- Job: pass a small servo motor's torque to the first gear.
- Datum, mm: motor axis, Z from the motor's mounting face.
- Shaft: 1.5 diameter with a straight knurl 1.6 over its crests, ending at Z 4.5. The motor's own boss ends at Z 1.4.
- Mating wheel: nylon, 50 teeth, module 0.3, 20°, shift −0.4, already thinned for backlash; 9.0 away, Z 2.7 to 3.7. The ratio is 5:1.
- Around it: a fixed bore of 4.48, closed at Z 4.8.
- Up to 3.6 mN m at stall; 18,200 rpm on 6 V.
- It must never slip on the shaft.
- Make 200,000 a year.

Ten teeth at module 0.3 leave little metal: the root circle is 2.49 mm and the bore 1.5 mm, so the wall is only 0.5 mm. It has to stretch over a knurl without splitting and then hold at 18,200 rpm. That calls for metal, and free-cutting brass turns and hobs quickly.

The blank is turned, drilled and parted off in one holding, then hobbed on its bore, so the teeth run true to the shaft. A profile shift of +0.4 is close to the 0.41 at which ten teeth at 20° escape undercut, and it thickens the roots.

The wheel needs only 1 mm of face, but the pinion is 2.4 mm long, to give the knurl a longer grip. The tip diameter is 3.84 mm, which leaves 0.3 mm all round in the fixed bore. A lead-in at one end of the pinion's bore starts it on the shaft.

CAD program (OpenSCAD, mm):

```openscad
// Motor pinion. Z = 0 is its end toward the motor, where the bore has its lead-in: 2.1 above the motor's mounting face.

$fn = 96;
eps = 0.01;

LEAD_IN = 0.3;
module_size = 0.3;
teeth = 10;
pressure_angle = 20;
shift = 0.4;
PINION_H = 2.4;
MOTOR_SHAFT = 1.5;
PINION_BORE = MOTOR_SHAFT;

arc_steps = 12;

function polar(r, angle) = r * [cos(angle), sin(angle)];

// Centre of the circle through three points.
function arc_centre(a, b, c) =
    let (p = b - a, q = c - a)
    a + [q.y * (p * p) - p.y * (q * q), p.x * (q * q) - q.x * (p * p)] / (2 * cross(p, q));

// Points of the arc from a through b to c, without c itself.
function arc(a, b, c) =
    let (
        centre = arc_centre(a, b, c),
        p = a - centre,
        q = c - centre,
        from = atan2(p.y, p.x),
        sweep = atan2(cross(p, q), p * q)
    )
    [for (i = [0 : arc_steps - 1]) centre + polar(norm(p), from + sweep * i / arc_steps)];

function tip_diameter(module_size, teeth, shift) = module_size * (teeth + 2 + 2 * shift);

function involute(a) = tan(a) - a * PI / 180;

// A hole along Z with a lead-in chamfer at its mouth.
module bore(d, depth) {
    rotate_extrude()
        polygon([
            [0, -eps],
            [d / 2 + LEAD_IN + eps, -eps],
            [d / 2, LEAD_IN],
            [d / 2, depth + eps],
            [0, depth + eps]
        ]);
}

// Involute spur teeth with round roots; a tooth points along +X.
module gear_outline() {
    base = module_size * teeth / 2 * cos(pressure_angle);
    tip = tip_diameter(module_size, teeth, shift) / 2;
    root = tip - 2.25 * module_size;
    foot = root + 0.25 * module_size;
    middle = (base + tip) / 2;
    pitch = 360 / teeth;

    function half(r) = 180 / PI * (
        (PI / 2 + 2 * shift * tan(pressure_angle)) / teeth
        + involute(pressure_angle) - involute(acos(base / r)));

    tooth = concat(
        [polar(foot, -half(base))],
        arc(polar(base, -half(base)), polar(middle, -half(middle)), polar(tip, -half(tip))),
        arc(polar(tip, -half(tip)), polar(tip, 0), polar(tip, half(tip))),
        arc(polar(tip, half(tip)), polar(middle, half(middle)), polar(base, half(base))),
        [polar(base, half(base))],
        arc(polar(foot, half(base)), polar(root, pitch / 2), polar(foot, pitch - half(base)))
    );

    polygon([
        for (k = [0 : teeth - 1], p = tooth)
            [p.x * cos(k * pitch) - p.y * sin(k * pitch),
             p.x * sin(k * pitch) + p.y * cos(k * pitch)]
    ]);
}

difference() {
    linear_extrude(height = PINION_H)
        gear_outline();
    bore(PINION_BORE, PINION_H);
}
```
